- Hand control of a ship's hose valve, often gripped with wet gloves.
- Datum: the stem's shoulder, 20 mm across, with heights upward.
- Stem above it: an 11.9 mm square, 19.5 mm long with corners turned to 15.4 mm, then an M12 thread with a 24 mm washer and nut, which must clamp the wheel.
- Below: a fixed boss, 38 mm across, 13.5 mm under the datum when shut.
- Room: 90 mm from the stem's axis to a bulkhead.
- Shutting takes about 9.1 N·m plus seal drag, and 200 N at the hand is the limit. It must take a 300 N heave at the rim.
- Salt spray but no water inside. Cheap; 1,500 a year.

At 160 mm across the wheel stays 10 mm off the bulkhead, and 9.1 N·m takes about 114 N at the rim. That leaves room for the seal's drag.

It never carries seawater, so painted cast iron does the job for far less than bronze. It is cast in green sand, parted through the middle of the round 18.5 mm rim and poured through the hub. The hub is then faced, drilled and broached with a 12 mm square.

The hub is 20.5 mm high, 1 mm more than the stem's square, so the washer clamps iron and not the square's end. Five oval spokes taper from 16 × 12 to 13 × 9 mm and draw easily from the sand. If one spoke carried the whole 300 N heave, its root would see about 64 MPa, well inside grey iron's strength. Two shallow panels are sunk 1.5 mm into the top of the rim. Chipped paint will rust and needs touching up.

The part in CadQuery (millimetres):

```python
"""Handwheel; z = 0 is the middle of the rim, 9.5 mm above the stem's shoulder."""

import math

import cadquery as cq

BLEND = 2.5
SQUARE = 12
WHEEL_D, RIM_D, HUB_D, HUB_END_D, HUB_UP, HUB_DOWN, HUB_R = 160, 18.5, 37, 34, 11, 9.5, 3
PANEL_FROM, PANEL_ARC, PANEL_DEPTH = 85, 75, 1.5  # two sunk panels on the rim
SPOKES, SPOKE_ROOT, SPOKE_END = 5, (16, 12), (13, 9)


def wheel_casting():
    """Rim with two sunk panels, barrel-shaped hub and oval spokes."""
    rim_r = (WHEEL_D - RIM_D) / 2
    root_x = HUB_D / 2.5

    panel = (
        cq.Workplane("XZ")
        .moveTo(rim_r, RIM_D - PANEL_DEPTH)
        .rect(RIM_D, RIM_D)
        .revolve(PANEL_ARC, (0, 0, 0), (0, 1, 0))
    )
    spoke = (
        cq.Workplane("YZ", origin=(root_x, 0, 0))
        .ellipse(SPOKE_ROOT[0] / 2, SPOKE_ROOT[1] / 2)
        .workplane(offset=rim_r - root_x)
        .ellipse(SPOKE_END[0] / 2, SPOKE_END[1] / 2)
        .loft()
    )

    side = (
        cq.Sketch()
        .segment((HUB_END_D / 2, HUB_UP), (0, HUB_UP))
        .segment((0, -HUB_DOWN))
        .segment((HUB_END_D / 2, -HUB_DOWN))
        .arc((HUB_D / 2, 0), (HUB_END_D / 2, HUB_UP))
        .assemble()
        .vertices(">X")
        .fillet(HUB_R)
        .reset()
        .push([(rim_r, 0)])
        .circle(RIM_D / 2)
        .reset()
    )
    # the seams lie midway between two spokes
    wheel = (
        cq.Workplane("XZ")
        .placeSketch(side)
        .revolve(360, (0, 0, 0), (0, 1, 0))
        .rotate((0, 0, 0), (0, 0, 1), 180 / SPOKES)
    )
    for i in range(SPOKES):
        wheel = wheel.union(spoke.rotate((0, 0, 0), (0, 0, 1), i * 360 / SPOKES))

    def is_spoke_joint(edge):
        """Curves where a spoke meets the hub or the rim, not the seam along the spoke."""
        center = edge.Center()
        middle = (HUB_D / 2 + rim_r - RIM_D / 2) / 2
        return (
            edge.geomType() not in ("LINE", "CIRCLE")
            and abs(math.hypot(center.x, center.y) - middle) > 10
        )

    wheel = wheel.edges().filter(is_spoke_joint).fillet(BLEND)

    for angle in (PANEL_FROM, PANEL_FROM + 180):
        wheel = wheel.cut(panel.rotate((0, 0, 0), (0, 0, 1), angle))
    return wheel


result = wheel_casting().cut(cq.Workplane("XY").box(SQUARE, SQUARE, 2 * RIM_D))
```
